This piece closes the hip end of a welded steel base and ties the drive rail to the pivots of a leg frame. From the centre of its inner face, two frame tubes of 30 mm diameter and 1.5 mm wall are welded on at ±144 mm, and the rail, closed by a 6 mm aluminium end block that lies between, is drawn against it by M5 screws at ±28 mm, 4.5 mm above centre. On the outer face two arms of 22 mm tube are welded on at ±105 mm. They curve out to pivots at ±145 mm. When the drive stalls, each pivot pushes or pulls with 330 N along the machine, and the rail answers with 660 N. A sheet floor is welded along its lower edge, 15 mm below centre. Yearly need: 2,500.

Everything here meets on two flat faces, so a laser-cut plate is enough. Its outline follows the frame tubes: 318 × 30 mm with fully round ends, which closes both tubes. The lower edge then lies 15 mm below centre, where the floor meets it. Two 5.5 mm holes pass the rail's screws from outside.

Thickness is set by bending at those holes. If the plate worked alone, 330 N on an arm of 145 − 28 = 117 mm would give 38,600 N mm. Over 24.5 × 6² / 6 = 147 mm³ that is 263 MPa, above the 235 MPa yield of S235. But the tubes welded to its ends are about 25 times as stiff in bending as the 6 mm plate. They hold the ends square and take roughly half the moment. That share is an estimate, so the welded base needs a load test. Mild steel suits the welds and the powder coat.

The model, in FreeCAD:

```python
"""End plate."""

import FreeCAD as App
import Part
from FreeCAD import Vector

HIP_PIVOT = (140, 19.5)
FRAME_D = 30
FRAME_Y = 144
FRAME_Z = HIP_PIVOT[1]
END_T = 6
SCREW_Z = 24
PORT_Y = 28
M5_CLEAR = 5.5
SIDES = (-1, 1)

r = FRAME_D / 2
outline = Part.Wire([
    Part.LineSegment(Vector(-FRAME_Y, -r, 0), Vector(FRAME_Y, -r, 0)).toShape(),
    Part.Arc(Vector(FRAME_Y, -r, 0), Vector(FRAME_Y + r, 0, 0), Vector(FRAME_Y, r, 0)).toShape(),
    Part.LineSegment(Vector(FRAME_Y, r, 0), Vector(-FRAME_Y, r, 0)).toShape(),
    Part.Arc(Vector(-FRAME_Y, r, 0), Vector(-FRAME_Y - r, 0, 0), Vector(-FRAME_Y, -r, 0)).toShape(),
])
plate = Part.Face(outline).extrude(Vector(0, 0, END_T))
for s in SIDES:
    plate = plate.cut(
        Part.makeCylinder(M5_CLEAR / 2, END_T + 2, Vector(s * PORT_Y, SCREW_Z - FRAME_Z, -1))
    )

result = plate
Part.show(result)
```
